The stem carries a lamp's head, 0.6 kg, on the end of a scissor arm. It turns on two 10 mm eyelets, 100 mm apart; take the first as datum and the line through both as x. At each, it sits between nylon washers, 20 mm across, whose faces are 16 mm apart. At the first, a 16 mm coil spring, 13 mm long as fitted, must share that space. The second has no spring and needs 0.6 mm of end play.

The head's stud, 12.8 mm in diameter and 12 mm long with a 16 mm shoulder, is fixed in the free end. Its shoulder sits at x 176, y 41, pointing 43 degrees up from x. When the arm folds, a 23 mm wide strip closes in parallel to the stem beside the first eyelet; it must be stopped with 23.5 to 24 mm between centre lines. 4,000 a year, painted.

A 16 mm tube fills the 16 mm between the washers by itself, and its 1.5 mm wall leaves a 13 mm bore, 0.1 mm a side round the stud for brazing. So I bend it from S235 tube, once, through 43 degrees on a 32 mm radius: two diameters, which the tube takes without kinking.

At the first eyelet the end is pressed flat, to 3 mm. With the 13 mm spring behind it, that makes up the 16 mm again, so the flat lies flush with the tube's front. The flat's edge is the folding stop, so no extra part is needed. It is drawn 24.3 mm wide; half of that and half of the 23 mm strip come to 23.6 mm. But the plain tube flattens only to half its bore's circumference and two walls, 20.4 + 3 = 23.4 mm, which would stop the strip at 23.2 mm, 0.3 mm too close. So before pressing, the last 24 mm of the tube must be opened with a plug to a 13.6 mm bore. That thins the wall to 1.45 mm, and the end then flattens to 21.4 + 2.9 = 24.3 mm; the spring takes up the 0.1 mm lost in thickness.

At the second eyelet I mill a flat 0.6 mm deep and 21 mm long behind the hole. It gives the end play and a seat for the 20 mm washer. Both 10.2 mm holes are drilled after bending and pressing, in one jig, so that their spacing holds.

CAD program (CadQuery, mm):

```python
"""Stem."""

from math import cos, pi, radians, sin, tan
import cadquery as cq

PITCH = 100
EYE_HOLE = 10.2
FOOT_PLAY = 0.3  # half of the end play at the second eyelet, for paint and tolerance
STEM_D, STEM_WALL = 16, 1.5
STEM_TAIL, STEM_FLAT = 11, 24  # flattened end, flush with the front: beyond its hole, and in all
STEM_KNEE, STEM_BEND, STEM_R, STEM_RISE = PITCH + 32, 43, 32, 60.5
SEAT_L, SEAT_DEPTH = 21, 2 * FOOT_PLAY  # flat under the rear washer of its unsprung pivot, for paint and tolerance


def polar(length, angle):
    return cq.Vector(length * cos(radians(angle)), length * sin(radians(angle)))


STEM_FLAT_W = pi / 2 * (STEM_D - STEM_WALL) + STEM_WALL
STEM_TOP = cq.Vector(STEM_KNEE, 0) + polar(STEM_RISE, STEM_BEND)

flat_end = STEM_FLAT - STEM_TAIL
round_from = flat_end + 1.2 * STEM_D
flat = cq.Plane.named("YZ", (flat_end, 0, STEM_D / 2 - STEM_WALL))


def transition(wall):
    """From the flattened end to the round tube, inset by wall."""
    return (
        cq.Workplane(flat)
        .slot2D(STEM_FLAT_W - 2 * wall, 2 * (STEM_WALL - wall))
        .workplane(offset=round_from - flat_end)
        .center(0, STEM_WALL - STEM_D / 2)
        .slot2D(STEM_D - 2 * wall + 0.01, STEM_D - 2 * wall)
        .loft(ruled=True, combine=False)
    )


bend_l = STEM_R * tan(radians(STEM_BEND / 2))  # from the knee to each end of the bend
bend_end = cq.Vector(STEM_KNEE, 0) + polar(bend_l, STEM_BEND)
path = (
    cq.Workplane("XY")
    .moveTo(round_from, 0)
    .lineTo(STEM_KNEE - bend_l, 0)
    .tangentArcPoint((bend_end.x, bend_end.y), relative=False)
    .lineTo(STEM_TOP.x, STEM_TOP.y)
)
stem = (
    cq.Workplane("YZ", origin=(round_from, 0, 0))
    .circle(STEM_D / 2)
    .circle(STEM_D / 2 - STEM_WALL)
    .sweep(path)
)
stem = stem.union(cq.Workplane(flat).slot2D(STEM_FLAT_W, 2 * STEM_WALL).extrude(-STEM_FLAT))
stem = stem.union(transition(0)).cut(transition(STEM_WALL - 0.01))

holes = (
    cq.Workplane("XY")
    .pushPoints([(0, 0), (PITCH, 0)])
    .circle(EYE_HOLE / 2)
    .extrude(STEM_D, both=True)
)
seat = cq.Workplane("XY", origin=(PITCH, 0, SEAT_DEPTH - STEM_D / 2 - STEM_WALL)).box(
    SEAT_L, STEM_D, STEM_WALL, centered=(True, True, False)
)

result = stem.cut(holes).cut(seat)
```
